- Joins a weaving arm to a welding gun's support rod, and lets the welder set two angles separately, by hand.
- Arm's end: a ground steel nose, 17.99 mm, 36 mm long, in front of a 22 mm collar.
- Support rod: ground, 13.99 mm, at right angles to the nose. It should cross as close to the nose as is practical.
- The gun's axis is 80 mm from the nose, and its holder starts 48 mm from the nose.
- Load: 57 N from gun, mount and payload, in any direction round the nose. With the gun about 82 mm away, that is 4.7 N m to hold.
- Gloved hands, heat and spatter. Setting one angle must not release the other.

Two angles that release separately need two clamps, and one block can hold both. It is milled from aluminium, 32 × 32 × 65 mm, so it fits on the 36 mm nose and stays 32 mm clear of the gun's holder.

The bores are reamed to 18 and 14 mm. With only 0.01 mm of nominal play, a small squeeze grips. A 2 mm slit runs down from the nose's bore and another up from the rod's. Each has its own M6 screw, 18 and 14 mm from its bore, with clearance in one jaw and thread in the other.

The bores cross 17 mm apart. That keeps the gun close to the nose but leaves only 1 mm of metal between them at the crossing, which I accept.

Tightened by hand, I estimate 10 N m of grip on the nose, twice the load. That must be tested.

CAD program (CadQuery, mm):

```python
"""Cross clamp. Two slit clamps at right angles: on the arm's nose for the lead angle, on the gun rod for the work angle."""

import cadquery as cq

CLEARANCE = {3: 3.4, 4: 4.5, 5: 5.5, 6: 6.6, 8: 9}  # ISO 273, medium
LEAD_IN = 0.4  # chamfer at bores and shaft ends
NOSE_D = 18
CLAMP_SIDE, CLAMP_Z, CLAMP_R, CLAMP_SLIT = 32, (-26, 39), 3, 2
WING_AT, LEVER_AT = 18, 14  # the screws, from their bores
GUN_ROD_Z = 17
GUN_ROD_D = 14

nose_slit = cq.Workplane("XY", origin=(0, 0, CLAMP_Z[0])).box(
    CLAMP_SLIT, CLAMP_SIDE, -CLAMP_Z[0], centered=(True, True, False)
)
rod_slit = cq.Workplane("XY", origin=(0, 0, GUN_ROD_Z)).box(
    CLAMP_SIDE, CLAMP_SLIT, CLAMP_Z[1], centered=(True, True, False)
)

clamp = (
    cq.Workplane("XY", origin=(0, 0, CLAMP_Z[0]))
    .box(CLAMP_SIDE, CLAMP_SIDE, CLAMP_Z[1] - CLAMP_Z[0], centered=(True, True, False))
    .edges("|Y")
    .fillet(CLAMP_R)
    .cut(nose_slit)
    .cut(rod_slit)
)

# clearance holes, as deep as the slits
clamp = (
    clamp.faces("<X").workplane(origin=(0, 0, 0))
    .moveTo(0, -WING_AT)
    .hole(CLEARANCE[6], CLAMP_SIDE / 2)
    .faces("<Y").workplane(origin=(0, 0, 0))
    .moveTo(0, GUN_ROD_Z + LEVER_AT)
    .hole(CLEARANCE[6], CLAMP_SIDE / 2)
)

# reamed bores, and the tapped holes across the slits
clamp = (
    clamp.faces(">Y").workplane(origin=(0, 0, 0))
    .moveTo(0, 0)
    .cskHole(NOSE_D, NOSE_D + 2 * LEAD_IN, 90)
    .moveTo(0, GUN_ROD_Z + LEVER_AT)
    .cskHole(6, 6 + LEAD_IN, 90, CLAMP_SIDE / 2)
    .faces(">X").workplane(origin=(0, 0, 0))
    .moveTo(0, GUN_ROD_Z)
    .cskHole(GUN_ROD_D, GUN_ROD_D + 2 * LEAD_IN, 90)
    .moveTo(0, -WING_AT)
    .cskHole(6, 6 + LEAD_IN, 90, CLAMP_SIDE / 2)
)

result = clamp
```
